Maintenance staff climb a fixed ladder on the back of a manipulator's column to reach the lift drive. This is one of its two side members. Distances count from the column's centre, heights from the floor, in mm.

- It ends on two mounting bars whose faces are 180 from the centre, at heights 1,720 and 5,260.
- Eleven rungs, 20 in diameter, cross it at heights from 2,140 to 4,840, every 270.
- Cable supports on the column reach out to 270. Behind the rungs at least 130 must stay free for feet.
- Load: a person with tools, 150 kg, standing at the end of a rung beside this member.
- No sharp edges or corners where hands slide.
- 80 a year.

Bending the stile and its two stand-off legs from one tube avoids corner joints and leaves nothing sharp to grip. The upright runs 420 mm from the column's centre, so a 20 mm rung leaves 140 mm in front of the cable supports.

The legs are the weak place. If one stile takes all 1,500 N and its two legs share it, each bends with 750 × 240 = 180 N m. A 34 x 3 mm tube has a section modulus of about 2,080 mm³, which gives 86 MPa, well within S235. Thirty-four millimetres is also a comfortable grip.

Both bends have a 120 mm radius, about 3.5 times the tube's diameter, so the wall does not buckle. Each leg keeps 120 mm of straight tube for the bender's clamp.

The rung holes are 20.25 mm, a close fit that locates the rungs for welding. They are drilled square to the plane of the bends.

The part in build123d (millimetres):

```python
"""Ladder stile."""

from build123d import *

COLUMN_D = 340
STILE_D = 34
STILE_WALL = 3
RUNG_PITCH = 270
RUNG_HOLE = 20.25
LADDER_Y = 420
LADDER_Z = (1720, 5260)
LADDER_R = 120
LADDER_FIRST = 2140
LADDER_RUNGS = 11
LADDER_FOOT = (410, 60, 10)
LADDER_ROOT = COLUMN_D / 2 + LADDER_FOOT[2]
X, Y, Z = Vector(1, 0, 0), Vector(0, 1, 0), Vector(0, 0, 1)


def at(x=0, y=0, z=0, up=Z, right=None):
    """A place with its own z along up and its own x along right."""
    return Location(Plane((x, y, z), right or (Y if abs(up.X) > 0.9 else X), up))


def bent_tube(path, diameter, wall):
    with BuildSketch(Plane(path @ 0, z_dir=path % 0)) as section:
        Circle(diameter / 2)
        Circle(diameter / 2 - wall, mode=Mode.SUBTRACT)
    sweep(section.sketch, path)


LADDER_RUNG_Z = [LADDER_FIRST + k * RUNG_PITCH for k in range(LADDER_RUNGS)]


def make_stile(corners, radius, rungs):
    with BuildPart() as stile:
        with BuildLine(Plane.YZ) as path:
            FilletPolyline(*corners, radius=radius)
        bent_tube(path.wire(), STILE_D, STILE_WALL)
        with Locations(*[at(0, corners[1][0], z, X) for z in rungs]):
            Hole(RUNG_HOLE / 2, STILE_D)
    return stile.part


low, high = LADDER_Z

result = make_stile([(LADDER_ROOT, low), (LADDER_Y, low), (LADDER_Y, high), (LADDER_ROOT, high)], LADDER_R, LADDER_RUNG_Z)
```
